This cross member closes the stern of an underwater vehicle's frame and carries a gripper arm. Heights are from the deck tops, sideways distances from the centre line, port positive. It stands on two decks with M5 screw holes at ±145 mm, between 12 mm side plates with inner faces at ±183 mm. Each plate has an upright slot, 12.5 x 24.5 mm, centred at height 68. The deck holes lie 10 mm ahead of the aft face, the slots 14. A tether shackle hangs in the port plate, 8 mm ahead of the aft face at height 22, and reaches 5.5 mm inboard of the plate: leave it room. The arm's bracket bolts to the aft face with two M5 at 8 and 36 mm, height 60, and four M4 at 13 and 31 mm, heights 7.5 and 35.5. A lead clip needs an M4 thread in the front face at -25 mm, height 78. The arm's axis is 55 mm behind the aft face, and at stall it tilts the beam with 16 N m. Stay below height 100. Seawater; 80 a year.

The beam has to resist a tilting moment without adding weight in water, so I rout it from 20 mm HDPE. A 12 x 12 mm tenon at each end enters the side plate's slot with 0.25 mm of play fore and aft. Tenons and feet are 68 mm apart in height, so 16 N m becomes about 240 N, or up to 130 N on one tenon: 0.9 MPa in shear. Round reliefs at the tenons' roots let the shoulders seat against the plates.

The slots are free in height, so the feet take the vertical load. Each M5 from below meets a cross dowel 16 mm up, in a bore from the aft face, because a thread in the edge of HDPE would be the weak point. Two 70 x 40 mm windows leave a 22 mm strip above them; alone it would bend at about 11 MPa, against a yield near 25. The arm's bolts pass right through; only the lightly loaded clip gets a thread in the plastic.

The model, in build123d:

```python
"""Stern beam. x across, port positive; y up from the frame's underside, so that the deck tops are at y = 190; and its aft face on z = 0. Its tenons lie in the side plates and it stands on the decks."""

from build123d import *

PITCH = {2: 0.4, 2.5: 0.45, 3: 0.5, 4: 0.7, 5: 0.8, 6: 1.0, 8: 1.25, 10: 1.5}
CLEAR = {2: 2.4, 2.5: 2.9, 3: 3.4, 4: 4.5, 5: 5.5, 6: 6.6, 8: 9}
WIDTH = 390
PLATE = 12
INNER = WIDTH / 2 - PLATE
DECK_Z = 178
DECK_TOP = DECK_Z + PLATE
DOWEL_D, DOWEL_LENGTH, DOWEL_IN, DOWEL_BORE_DEPTH = {5: 10, 4: 8}, 12, 16, 27  # M5 and M4 cross dowels
HDPE_PRESS = 0.1  # dowels and pins stay where they are pushed
DOWEL_BORE = {size: d - HDPE_PRESS for size, d in DOWEL_D.items()}
BEAM_T = 20
BEAM_TOP = 280
TENON_Z = 258
TENON_H = 12
BEAM_SCREW_X = 145
BEAM_CLIP_AT = (-25, 268)
SERVO_SIZE = (62, 32, 48)
SERVO_SCREWS = (18, 28)
ARM_X = 22
ARM_Z = 303
BRACKET_T = 10
BRACKET_SCREWS = 28
YOKE_DROP = 46
SLEW_FLANGE = (40, 2)
SLEW_PLAY = 0.2
HUB_H = 21
HORN_GAP = 0.5
SHELF_Z = ARM_Z - YOKE_DROP - SLEW_FLANGE[1] - SLEW_PLAY / 2
SLEW_Z = ARM_Z - YOKE_DROP - HUB_H - HORN_GAP
BRACKET_BOLTS = [(ARM_X + s * BRACKET_SCREWS / 2, SHELF_Z - BRACKET_T / 2) for s in (1, -1)]
SLEW_SCREWS = [(ARM_X + i * SERVO_SCREWS[0] / 2, SLEW_Z - (SERVO_SIZE[2] + j * SERVO_SCREWS[1]) / 2) for i in (1, -1) for j in (1, -1)]
UP, DOWN = (Align.CENTER, Align.CENTER, Align.MIN), (Align.CENTER, Align.CENTER, Align.MAX)
SIDES = (1, -1)


def frame(origin, z, x=None):
    """A place by its origin and the way its z axis points."""
    return Location(Plane(origin=origin, x_dir=x, z_dir=z))


def both_sides(half):
    """An outline that is symmetric about x = 0, from its right half."""
    return half + [(-x, *rest) for x, *rest in reversed(half) if x]


def outline(corners, plane=Plane.XY):
    """A sketch from corners (x, y) or (x, y, radius)."""
    turn = sum(a[0] * b[1] - a[1] * b[0] for a, b in zip(corners, corners[1:] + corners[:1]))
    with BuildSketch() as sketch:
        Polygon(*[c[:2] for c in (corners if turn > 0 else corners[::-1])], align=None)
        for x, y, r in (c for c in corners if len(c) > 2 and c[2]):
            fillet(sketch.vertices().sort_by_distance((x, y, 0))[0], r)
    return plane * sketch.sketch


def holes(diameter, depth, places, z=0):
    """Holes that run down from each place: a point (x, y) at height z, or a Location."""
    with Locations(*[p if isinstance(p, Location) else (*p, z) for p in places]):
        Cylinder(diameter / 2, depth, align=DOWN, mode=Mode.SUBTRACT)


def tapped(size, depth, places, z=0):
    """Blind threads, drilled three pitches deeper."""
    holes(size, depth, places, z)
    holes(size - PITCH[size], depth + 3 * PITCH[size], places, z)


low, high, tip = TENON_Z - TENON_H / 2, TENON_Z + TENON_H / 2, INNER + PLATE - 4
with BuildPart() as beam:
    with BuildSketch():
        add(outline(both_sides([(162, DECK_TOP), (162, 230, 8), (INNER, 230), (INNER, low), (tip, low), (tip, high), (INNER, high), (INNER, BEAM_TOP)])))
        with Locations(*[(s * INNER, z) for s in SIDES for z in (low - 3.5, high + 3.5)]):  # cutter reliefs at the tenons
            Circle(3.5, mode=Mode.SUBTRACT)
        with Locations((-82, 238), (102, 238)):
            RectangleRounded(70, 40, 12, mode=Mode.SUBTRACT)
    extrude(amount=BEAM_T)
    with Locations(*[(s * (INNER + PLATE / 2), TENON_Z, 0) for s in SIDES]):
        Box(PLATE, 2 * TENON_H, BEAM_T - PLATE, align=UP, mode=Mode.SUBTRACT)
    feet = [s * BEAM_SCREW_X for s in SIDES]
    holes(DOWEL_BORE[5], (BEAM_T + DOWEL_LENGTH) / 2, [frame((x, DECK_TOP + DOWEL_IN, 0), (0, 0, -1)) for x in feet])
    holes(CLEAR[5], DOWEL_BORE_DEPTH, [frame((x, DECK_TOP, BEAM_T / 2), (0, -1, 0)) for x in feet])
    holes(CLEAR[4], BEAM_T, SLEW_SCREWS, BEAM_T)
    holes(CLEAR[5], BEAM_T, BRACKET_BOLTS, BEAM_T)
    tapped(4, 10, [BEAM_CLIP_AT], BEAM_T)

result = beam.part
```
